A roller in a rotating face cam rocks this lever, and a link carries the motion on to a tool changer's arm shaft. Datum: pivot axis, x toward the roller, z from the link's side toward the cam.
- Pivot: 20 mm, with two needle bearings 26 mm outside and 16 mm wide, between thrust washers 60.1 mm apart from z -0.1.
- Cam roller at x 105: stud 12 x 14 mm; the roller runs from z 16 to 28. The stud must not work loose.
- Link pin at x/y 170/44: shank 16 x 13 mm. The link, 10 mm thick, runs 0.3 mm in front of z 0.
- Swing 16.8°, once out and back per change, one million changes.
- Loads: roller 4.9 kN, link 4.5 kN (estimates).
- Cams turn behind z 16, to 94.4 mm from an axis 120.5 mm from the pivot. Their shaft, 36 mm across, runs on to the front through the lever's plane; its axis comes nearest to the roller's, 33 mm, at x/y 116.5/-30.9.
- Oil bath.
- 300 a year.

Roller and link push in planes about 27 mm apart, so they try to tilt the lever on its pivot. A 60 mm hub answers this: it sets the two needle bearings 43 mm apart, centre to centre.

The hub stands beside the turning cams. At 42 mm across at its foot it clears them by at least 5 mm. The arm must pass in front of them, so it is a flat web 13 mm thick, 15 mm at the roller and link pin, which leaves 1 mm to the cam. The camshaft passes through the web's plane, so the eye round the roller's stud is only 25 mm across; that clears the shaft by 2.5 mm. The link's side is one flat face.

The web joins all three holes directly. At the pin the bearing pressure is 4,500 / (16 x 13) = 22 MPa on average. But the link pulls 11.8 mm from the middle of the shank, which raises it to 22 x (1 + 6 x 11.8 / 13) = about 140 MPa at the hole's front edge. The roller pushes 14 mm from the middle of its stud: 4,900 / (12 x 14) x (1 + 6 x 14 / 14) = 204 MPa. GJS-600 yields at about 370 MPa, so both holes hold.

An M6 set screw from the edge locks the roller's stud. Its thread ends 15 mm from the stud's axis; the rest is a clear hole.

GJS-600, sand cast, gives hub and web in one piece and is tough enough for a load that reverses.

The model, in build123d:

```python
"""Cam lever."""

from build123d import *

CLEAR = {5: 5.5, 6: 6.6, 8: 9}  # ISO 273 holes
DRAFT = 1.5
LEVER_ARM = 105
LEVER_PIN = (170, 44)
WEB_T = 13
PAD_H = 15
HUB_D = 42
HUB_H = 60
NEEDLE_SEAT = 25.97
FOLLOWER_STUD = 12
LEVER_LOCK_ANGLE = 100
LOCK_THREAD = 15
PIN_HOLE = 16
UP = (Align.CENTER, Align.CENTER, Align.MIN)
DOWN = (Align.CENTER, Align.CENTER, Align.MAX)


def bored(d, depth):
    Cylinder(d / 2, depth, align=DOWN, mode=Mode.SUBTRACT)


ON_LEVER_LOCK = Pos(LEVER_ARM, 0, WEB_T / 2) * Rot(0, 0, LEVER_LOCK_ANGLE) * Rot(0, 90, 0)  # from the far edge, which spares the stud's thin wall


def lever_casting(arm, height, eyes, stock):
    """A flat web between a long hub and the pad that carries the roller."""
    with BuildPart() as casting:
        with BuildSketch(Plane.XY.offset(-3)):
            for at, r in (((0, 0), HUB_D / 2 + 2), *eyes):
                with Locations(at):
                    Circle(r)
            make_hull()
        extrude(amount=HUB_H + 3 + stock, taper=DRAFT)
        split(bisect_by=Plane.XY.offset(-stock))
        with BuildSketch(Plane.XZ):
            Polygon((HUB_D / 2, WEB_T), (arm - 15, WEB_T), (arm - 11, 70), (HUB_D / 2 - 1.5, 70), align=None)
            fillet(vertices().group_by(Axis.Y)[0], 5)
            with Locations((arm - 30, height + stock)):
                Rectangle(arm + 30, HUB_H, align=Align.MIN)
        revolve(axis=Axis.Z, mode=Mode.SUBTRACT)
    return casting.part


def cam_lever_casting(stock=0):
    return lever_casting(LEVER_ARM, PAD_H, [((LEVER_ARM, 0), 12.5), (LEVER_PIN, 16)], stock)


def lever_bores(arm, stud, pin, lock):
    for at, d in (((0, 0), NEEDLE_SEAT), ((arm, 0), stud), (pin, PIN_HOLE)):
        with Locations(at):
            Hole(d / 2)
    with Locations(lock * Pos(0, 0, LOCK_THREAD)):
        bored(6, LOCK_THREAD)
        Cylinder(CLEAR[6] / 2, arm, align=UP, mode=Mode.SUBTRACT)


with BuildPart() as lever:
    add(cam_lever_casting())
    lever_bores(LEVER_ARM, FOLLOWER_STUD, LEVER_PIN, ON_LEVER_LOCK)

result = lever.part
```
